A robot's arm starts at a shoulder gearbox, which this part carries on a turntable. Heights are from the turntable's top, lengths from its axis.

- Turntable: 56 mm across, spigot 34 × 2; eight M4 screws from below on a 45 mm circle, starting at 22.5 degrees. The arm's cables rise through its middle, which is open 30 mm wide at the top.
- Gearbox: 46 mm wide, flat foot at height 8, from 48 to 100 ahead; six M5 screws from below, 18.5 either side, at 64, 77 and 90. Its motor, 42 mm across, lies behind it with its axis at height 31, from 43 ahead to 76 behind.
- Load: 150 N m tipping forward. A 24 × 6 mm strain sensor must read it behind the gearbox.
- An 8 mm stop pin points down, 70 ahead.
- Sheltering cover: 52 mm wide inside, from 99 behind, where its inner corners are rounded by 10. Side screws: M4 at height 4, 66 and 32 behind; M4 at height 19, 0 and 30 ahead; M3 at 46 ahead, heights 17 and 35.
- Cable-tie anchor: M3, 49 behind, 20.5 left.
- 100 a year.

The foot's height leaves only 8 mm for a plate. Flat and 52 mm wide, it would have a section modulus of 555 mm³, and 150 N m would put 270 MPa in it. So I make it a channel. Two ribs, 2.9 mm thick, rise 34 mm above the plate and run from behind the turntable along the gearbox's flanks, in the gap between gearbox and cover. At the weakest place, the row of M3 holes, the modulus is then about 2,140 mm³ and the stress 70 MPa, far below the yield of 7075.

The ribs also give the strain sensor its place. Near a rib's top edge, behind the gearbox, the strain is high and follows the arm's moment.

It is milled in one piece from plate. The gearbox screws are countersunk from below, to pass over what lies under the turning part. The stop pin is a press fit. Behind the turntable, where little load runs, a pocket from below leaves 2.5 mm.

CAD program (OpenSCAD, mm):

```openscad
// Turret base. A channel: its two ribs run from behind the turntable to the gear housing's flanks, inside the cover.
// x right, y forward, z up. The turntable's axis is at x = 0, y = 170, and its top at z = 173.

$fn = 96;
eps = 0.01;

SIDES = [1, -1];
PITCH = 0.7;  // M4, ISO 261 coarse
CLEAR = 5.5;  // M5, ISO 273 medium
SINK = 2.24;  // head of an ISO 10642 screw, in diameters
FIT = 0.01;  // the stop pin's hole is drawn this much under the pin, for a press fit
HEAVY_CENTRES = 38;
HEAVY_WIDTH = 46;
FOOT = 23;  // a large gearbox's foot, from its worm's axis
DECK_Z = 160;
TURRET_Y = 170;
SHOULDER_Y = 260;
SHOULDER_Z = 242;
SLEW_INNER_PCD = 45;  // crossed roller bearing
STOP_DOWEL = 8;
STOP_R = 70;
ANCHOR_SCREW = 9;
BASE_ANCHOR = [-20.5, 112];
TURNTABLE_RISE = 13;  // the turntable's top, above the deck beneath it
BASE_Z = [DECK_Z + TURNTABLE_RISE, SHOULDER_Z - HEAVY_CENTRES - FOOT];
BASE_RIB = [126, 215];  // start, top
BASE_NOSE = SHOULDER_Y + 7;
BOX_X = 29;
BOX_Y = 68;
BOX_WALL = 3;
BOX_SCREWS = [104, 138];
BOX_RIB_SCREWS = [[4, [[170, 192], [200, 192]]], [3, [[216, 190], [216, 208]]]];  // diameter, places
FOOT_SCREWS = [for (x = [-26, -13, 0], z = SIDES) [x, z * 18.5]];

wide = BOX_X - BOX_WALL;
rear = BOX_Y + BOX_WALL;
rear_r = 10;
thick = BASE_Z[1] - BASE_Z[0];

// A hole from z = 0 upwards.
module drill(d, depth) {
    translate([0, 0, -eps]) cylinder(d = d, h = depth + eps);
}

// Blind tapped hole: the tap drill goes two pitches further and ends in the drill's point.
module tap(d, pitch, depth) {
    core = d - pitch;
    deep = depth + 2 * pitch;
    drill(d, depth);
    rotate_extrude()
        polygon([[0, 0], [core / 2, 0], [core / 2, deep], [0, deep + 0.3 * core]]);
}

// Clearance hole for a countersunk screw, with a 90 degree countersink.
module sink(d, clear, depth) {
    head = SINK * d;
    drill(clear, depth);
    translate([0, 0, -eps])
        cylinder(r1 = head / 2 + eps, r2 = clear / 2, h = (head - clear) / 2 + eps);
}

module plate() {
    linear_extrude(thick) hull() {
        for (s = SIDES) translate([s * (wide - rear_r), rear + rear_r]) circle(rear_r);
        translate([-wide, BASE_NOSE - 1]) square([2 * wide, 1]);
    }
}

module rib() {
    inner = HEAVY_WIDTH / 2 + 0.1;
    translate([inner, BASE_RIB[0], BASE_Z[1] - eps])
        cube([wide - inner, BASE_NOSE - BASE_RIB[0], BASE_RIB[1] - BASE_Z[1] + eps]);
}

module pocket() {
    translate([0, 0, -eps]) linear_extrude(thick - 2.5 + eps)
        offset(r = 7) offset(delta = -7)
            translate([-14, BOX_Y + 10]) square([28, TURRET_Y - 32 - BOX_Y - 10]);
}

// Screw holes from a flank inwards.
module side_holes() {
    for (y = BOX_SCREWS)
        translate([wide, y, (BASE_Z[0] + BASE_Z[1]) / 2]) rotate([0, -90, 0]) tap(4, PITCH, 8);
    for (screw = BOX_RIB_SCREWS, p = screw[1])
        translate([wide, p[0], p[1]]) rotate([0, -90, 0]) drill(screw[0], BOX_WALL);
}

difference() {
    union() {
        translate([0, 0, BASE_Z[0]]) plate();
        rib();
        mirror([1, 0, 0]) rib();
    }
    translate([0, 0, BASE_Z[0]]) {
        translate([0, TURRET_Y]) drill(34, 10);
        translate([0, TURRET_Y + STOP_R]) drill(STOP_DOWEL - FIT, 10);
        pocket();
        translate([0, TURRET_Y]) for (k = [0:7])
            rotate(22.5 + 45 * k) translate([SLEW_INNER_PCD / 2, 0]) drill(4, 10);
        for (p = FOOT_SCREWS) translate([p[1], SHOULDER_Y + p[0]]) sink(5, CLEAR, 10);
        translate([BASE_ANCHOR[0], BASE_ANCHOR[1] + ANCHOR_SCREW]) drill(3, 10);
    }
    side_holes();
    mirror([1, 0, 0]) side_holes();
}
```
